- Joins the like poles of four 24 V battery packs in parallel; one bar for plus, one for minus.
- Poles: M6 threads in 20 mm round seats, 127 mm apart in a straight row, all at one height. Allow for packs that sit up to 1 mm out of place along the row.
- The leads come off at one end only, the only side that a spanner reaches. The minus bar needs three M6 studs for ring lugs, the plus bar only one, the farthest out. The end pack's outer face is 63.5 mm beyond its pole.
- Beside the row, a steel strap's edge runs 25 mm from the poles' line. On the other side, at the leads' end, steel ears stand 18 mm from that line, 66 to 72 mm beyond the end pole, and rise past the bar's height.
- Current: 96 A in all, which may leave by a single stud.
- Bare live metal is not acceptable outside the contact faces.
- 600 a year.

Both polarities get the same bar, so there is one piece to cut, though two to stock once coated. It is 3.04 mm copper, 22 mm wide and 466.5 mm long, cut by laser.

The tightest place for the full current is beside a stud's hole: 96 A over (22 − 6) × 3.04 = 49 mm², or 2 A/mm². Even if all of it ran the 442 mm from the far pole to the last stud, the drop would be about 0.01 V, so the packs share the load evenly.

The pole holes are slots, 6.6 mm wide and 2 mm longer than that, to take up the packs' places. The three stud holes follow at 20 mm pitch beyond the last pole, out to the end pack's edge, where the lugs can be reached.

At 22 mm wide the bar stays 14 mm clear of the strap and 7 mm clear of the ears, which is ample for coated copper at 24 V. Epoxy powder covers it except where poles, studs and lugs seat. The two bars are therefore masked differently: the plus bar has a stud in the end hole only, and its two empty holes are coated over, with the copper round them.

The model, in CadQuery:

```python
"""Busbar."""

import cadquery as cq

SHEET = 3.04
CLEAR = {3: 3.4, 4: 4.5, 5: 5.5, 6: 6.6, 8: 9, 12: 12.5}
PACKS, PACK_SIZE = 4, (127, 164, 225)
PACK_PITCH = PACK_SIZE[0]
BAR_WIDE = 22
BAR_END = 12
BAR_STUDS = (-212, -232, -252)


rear, front = BAR_STUDS[-1] - BAR_END, (PACKS - 1) / 2 * PACK_PITCH + BAR_END
bar = (
    cq.Workplane("XY")
    .box(front - rear, BAR_WIDE, SHEET, centered=(False, True, False))
    .edges("|Z")
    .fillet(4)
    .translate((rear, 0, 0))
)
bar = (
    bar.rarray(PACK_PITCH, 1, PACKS, 1)
    .slot2D(2 + CLEAR[6], CLEAR[6])
    .cutBlind(SHEET)
    .pushPoints([(x, 0) for x in BAR_STUDS])
    .circle(6 / 2)
    .cutBlind(SHEET)
)

result = bar
```
